Three toothed joints let a table lamp bend. Each has two facing halves, and this one, on the arm's end, must suit all three. Datum: pivot centre on the parting plane; angles from this half's stem, seen on its face.

- Arm: M10x1 tube, 8 mm engaged, ending 19 mm from the pivot; it must not turn.
- Pivot: an M5 end reaching 8 mm below the plane, with a 5.95 mm shoulder seated 0.2 mm below it.
- Mates: 28 mm ball halves, stems 56.5 to 198 degrees clockwise. Radial teeth at 6 degrees, 0.4 mm high across the plane, 45 degree flanks, radii 11.5 to 13.3 mm, crests at multiples of 6 degrees.
- Each mate has a round-ended stop, 4.2 mm wide on 6.9 mm radius, 3.75 mm deep. Its centre line may sweep from 60 to 174 degrees anticlockwise, no further.
- A 4.4 mm flex passes on the clockwise side.
- Worst moment 2.1 N m, clamped with 360 N.
- 1,800 a year, polished look.

At 360 N the teeth hold 360 × 0.0124 × 1.35 = 6.0 N m, so their size is ample and the work lies in fitting everything round the pivot.

I mill the half from a turned C360 brass blank. On the clockwise side a chamber 7.5 mm wide and 5.8 mm deep takes the flex from a slanted 6.5 mm hole. On the other side a slot 4.6 mm wide and 4.25 mm deep takes the stop. Between them stands the boss for the pivot, with at least 1.5 mm of brass round the M5 thread. The thread is tapped 9.6 mm deep and stays blind, so the ball's outside is unbroken.

To suit all three mates, teeth stand only where no mate's flex ever crosses. The rest of the lip is smooth, 0.2 mm below the plane, and idle teeth of the mate rest on it.

A bead of 8 mm radius on the stem gives an M3 grub screw 3 mm of depth over the tube, which locks it.

CAD program (CadQuery, mm):

```python
"""Screw half."""

from math import cos, dist, degrees, radians, sin, sqrt, tan
import cadquery as cq

TUBE_D = 10
TUBE_PITCH = 1
TUBE_TAP = 9.5
BALL_R = 14
STEM_R, STEM_L, STEM_BLEND, BEAD_R, BEAD_AT = 14.5 / 2, 27, 4, 8, 21.5
QUIRK_AT, QUIRK_W, QUIRK_D = 23.5, 0.8, 13.7  # a fine groove parts the bead from the stem's end ring
RELIEF_R = BALL_R + 1.5  # each stem clears the other half's ball
TOOTH_PITCH, TOOTH_H, TOOTH_IN, TOOTH_OUT = 6, 0.4, 11.5, 13.3  # radial teeth with 45 degree flanks
TOOTH_FROM, TOOTH_CLEAR = 23, 12  # degrees of smooth lip beside a half's own wireway, and beside the other's
GROOVE_ROOT = [(r, 0, -r * tan(radians(TOOTH_PITCH / 4))) for r in (TOOTH_IN - 0.1, TOOTH_OUT + 0.1)]
FACE_Z = -TOOTH_H / 2  # the smooth lip, on which the other half's idle teeth rest
STEM_BORE = 12.2  # runs out past the relief and leaves no lip
RAMP_D, RAMP_L = 6.5, 15  # a slanted hole leads the flex under the other half's lip
CHAMBER_R, CHAMBER_W, CHAMBER_DEPTH, CHAMBER_ARC, CHAMBER_ROUND, THROAT_AT = 7.75, 7.5, 5.8, 125, 2, 12
STOP_R = 6.9
STOP_W = 4.2
SLOT_W, SLOT_DEPTH, SLOT_FROM, SLOT_TO = 4.6, 4.25, 60, 174
SLOT_PLAY = degrees((SLOT_W - STOP_W) / 2 / STOP_R)
SLOT_ARC = (SLOT_FROM + SLOT_PLAY, SLOT_TO - SLOT_PLAY)
GRUB_D = 3
PIVOT_D = 5
PIVOT_PITCH = 0.8
ROOT_DRILL = 11
ROOT_TAP = 9.6
BASE_STOPS = (107, 198)
ELBOW_STOPS = (56.5, 123.5)


def drill_point(d):
    return d / 2 / tan(radians(59))


def drilled(d, depth, thread_d=0, thread_depth=0):
    """The room of a blind hole along +z, with its drill point and its thread."""
    hole = (
        cq.Workplane("XZ")
        .polyline([(0, 0), (d / 2, 0), (d / 2, depth), (0, depth + drill_point(d))])
        .close()
        .revolve(360, (0, 0), (0, 1))
    )
    if thread_d:
        hole = hole.union(cq.Workplane("XY").circle(thread_d / 2).extrude(thread_depth))
    return hole


def ball_blank():
    """The turned ball, with one beaded stem along +x."""
    blend_y = STEM_R + STEM_BLEND
    blend_x = sqrt((BALL_R + STEM_BLEND) ** 2 - blend_y**2)
    on_ball = BALL_R / (BALL_R + STEM_BLEND)
    bead_half = sqrt(2.5**2 - (STEM_R - (BEAD_R - 2.5)) ** 2)
    return (
        cq.Workplane("XY")
        .moveTo(-BALL_R, 0)
        .threePointArc((0, BALL_R), (blend_x * on_ball, blend_y * on_ball))
        .tangentArcPoint((blend_x, STEM_R), relative=False)
        .lineTo(BEAD_AT - bead_half, STEM_R)
        .threePointArc((BEAD_AT, BEAD_R), (BEAD_AT + bead_half, STEM_R))
        .lineTo(STEM_L - 0.5, STEM_R)
        .tangentArcPoint((STEM_L, STEM_R - 0.5), relative=False)
        .lineTo(STEM_L, 0)
        .close()
        .revolve(360, (0, 0), (1, 0))
    )


def arc_slot(radius, width, start, end):
    def at(r, angle):
        return r * cos(radians(angle)), r * sin(radians(angle))

    inner, outer, middle = radius - width / 2, radius + width / 2, (start + end) / 2
    return (
        cq.Workplane("XY")
        .moveTo(*at(inner, start))
        .threePointArc(at(inner, middle), at(inner, end))
        .tangentArcPoint(at(outer, end), relative=False)
        .threePointArc(at(outer, middle), at(outer, start))
        .tangentArcPoint(at(inner, start), relative=False)
        .close()
    )


def chamber(arc):
    """The flex's room, from the stem's throat round the pivot, with no corner."""
    throat = cq.Workplane("XY").moveTo(THROAT_AT, 0).circle(RAMP_D / 2).extrude(CHAMBER_DEPTH, both=True)
    return (
        arc_slot(CHAMBER_R, CHAMBER_W, -arc, 0)
        .extrude(CHAMBER_DEPTH, both=True)
        .union(throat)
        .edges("|Z")
        .filter(lambda e: e.Center().x > CHAMBER_R and abs(e.Center().y) > 1)
        .fillet(CHAMBER_ROUND)
        .faces("<Z")
        .edges()
        .fillet(CHAMBER_ROUND)
    )


def groove_rows():
    """The grooves' angles on each side of the stem. No tooth passes over the flex; the screw half suits all three knuckles."""
    angles = range(-180, 360, TOOTH_PITCH)
    spans = (TOOTH_CLEAR - ELBOW_STOPS[0], -TOOTH_FROM), (TOOTH_FROM, 360 - TOOTH_CLEAR - BASE_STOPS[1])
    return [[a for a in angles if start <= a <= end] for start, end in spans]


def v_groove():
    depth = TOOTH_H / 2 - GROOVE_ROOT[1][2]
    return (
        cq.Workplane(cq.Plane(GROOVE_ROOT[0], (0, 1, 0), GROOVE_ROOT[0]))
        .polyline([(0, 0), (depth, depth), (-depth, depth)])
        .close()
        .extrude(dist(*GROOVE_ROOT))
    )


def knuckle_half(rows, chamber_arc):
    """Half a ball under z = 0, with a whole stem, a toothed lip and the wireway."""
    bore = drilled(TUBE_D - TUBE_PITCH, STEM_BORE, TUBE_D, TUBE_TAP)
    ramp, groove = drilled(RAMP_D, RAMP_L), v_groove()
    quirk = (
        cq.Workplane("YZ", origin=(QUIRK_AT, 0, 0))
        .circle(BEAD_R)
        .circle(QUIRK_D / 2)
        .extrude(QUIRK_W)
    )
    relief = cq.Workplane("XY", origin=(0, 0, FACE_Z)).circle(RELIEF_R).extrude(2 * BALL_R)
    half = (
        ball_blank()
        .cut(quirk)
        .cut(relief)
        .cut(bore.rotate((0, 0, 0), (0, 1, 0), -90).translate((STEM_L, 0, 0)))
        .cut(ramp.rotate((0, 0, 0), (0, 1, 0), -105).translate((STEM_L, 0, 1.1)))
        .cut(chamber(chamber_arc))
    )
    for row in rows:
        band = (
            cq.Workplane("XZ")
            .moveTo(TOOTH_IN, FACE_Z)
            .rect(TOOTH_OUT - TOOTH_IN, TOOTH_H, centered=False)
            .revolve(row[-1] - row[0], (0, 0), (0, 1))
            .rotate((0, 0, 0), (0, 0, 1), row[0])
        )
        half = half.union(band)
        for angle in row:
            half = half.cut(groove.rotate((0, 0, 0), (0, 0, 1), angle))
    return half


root = drilled(PIVOT_D - PIVOT_PITCH, ROOT_DRILL, PIVOT_D, ROOT_TAP).rotate((0, 0, 0), (1, 0, 0), 180)
# Where the grub screw meets the tube, on the side away from the mate
grub = (
    cq.Workplane("XY", origin=(BEAD_AT, 0, -TUBE_D / 2))
    .circle(GRUB_D / 2)
    .extrude(BEAD_R / 2, both=True)
)

result = (
    knuckle_half(groove_rows(), CHAMBER_ARC)
    .cut(arc_slot(STOP_R, SLOT_W, *SLOT_ARC).extrude(-SLOT_DEPTH))
    .cut(root)
    .cut(grub)
)
```
